- Carries a 0.4 kg vacuum pump, running at 3,200 rpm, on rubber inside a gripper case.
- Datum: case centre on the deck, mm.
- Grommets: 6 mm neck, groove for 2 mm sheet, underside of sheet 3 above the deck; at (-32,-38.5), (-5,-11.5), (18,38.5), (-32,39.5).
- Pump feet: two M3 threads at (-43,18) and (-21,18), on top of the sheet.
- Motor: 42 across, axis 30 above the deck at x = -32, from y = 9 to -31.
- Keep clear of: walls at x = -55 and y = ±46.5; bosses of 4.5 radius at (-49.5,-41) and (-46.5,41); posts of 3.3 radius at (-3,-32) and (25,19); a pillar of 3 radius at (7,-13); a valve corner at (2,-20).
- Load: 8 N at 2 g, plus shaking.
- 1,000 a year.

The grommets' grooves want 2 mm sheet, so this is a flat blank with as little folding as possible. 5052 bends well at that thickness, and a laser cuts the outline without tooling.

The outline joins the four mounts and steps round what stands on the deck. A slanting edge passes the front post with about 3.7 mm to spare, and the cut corners clear the case bosses.

Both pump feet lie at y = 18, but the front mount is 56.5 mm further forward, past the motor's far end. A flat strip would flex there with every stroke. So the outer edge beside the motor is turned up, 12 mm high and 36 mm long, with a 2 mm inside radius. It stops 2.8 mm short of the motor's curve and stands 2.5 mm from the wall.

The other edges stay flat, which leaves one bend in all. Two 3.4 mm holes take the foot screws from below.

CAD program (CadQuery, mm):

```python
"""Pump bracket. x and y are from the case centre; z = 0 is the underside of the sheet, 3 mm above the deck."""

import math

import cadquery as cq

CLEAR = {2.5: 2.9, 3: 3.4, 4: 4.5}
BRACKET_T = 2
PUMP_X = -32
PUMP_Y = 19
FOOT_SCREWS = [(-11, -1), (11, -1)]
BRACKET_OUTLINE = [(-48.5, -34), (-38, -44.5), (-27, -44.5), (2, -18), (2, 31), (24, 31), (24, 45), (-39, 45), (-39, 34), (-48.5, 34)]
BRACKET_R, STIFFENER, STIFFENER_H, BEND_R = 3, (-30, 6), 12, 2
MOUNTS = [(-32, -38.5), (-5, -11.5), (18, 38.5), (-32, 39.5)]
MOUNT_HOLE = 6


def rounded(points, radius, thickness):
    """A polygonal plate with all its corners rounded."""
    return cq.Workplane("XY").polyline(points).close().extrude(thickness).edges("|Z").fillet(radius)


edge, outer = BRACKET_OUTLINE[0][0], BEND_R + BRACKET_T
diagonal = math.sqrt(0.5)

sheet = (
    rounded(BRACKET_OUTLINE, BRACKET_R, BRACKET_T)
    .faces(">Z").workplane(origin=(0, 0, 0))
    .pushPoints(MOUNTS)
    .hole(MOUNT_HOLE)
    .faces(">Z").workplane(origin=(0, 0, 0))
    .pushPoints([(PUMP_X + x, PUMP_Y + y) for x, y in FOOT_SCREWS])
    .hole(CLEAR[3])
)

# The stiffener: a bend up from the sheet's edge, then a straight flange
stiffener = (
    cq.Workplane("XZ", origin=(0, STIFFENER[1], 0))
    .moveTo(edge, 0)
    .threePointArc((edge - outer * diagonal, outer - outer * diagonal), (edge - outer, outer))
    .lineTo(edge - outer, STIFFENER_H)
    .lineTo(edge - BEND_R, STIFFENER_H)
    .lineTo(edge - BEND_R, outer)
    .threePointArc((edge - BEND_R * diagonal, outer - BEND_R * diagonal), (edge, BRACKET_T))
    .close()
    .extrude(STIFFENER[1] - STIFFENER[0])
)

result = sheet.union(stiffener)
```
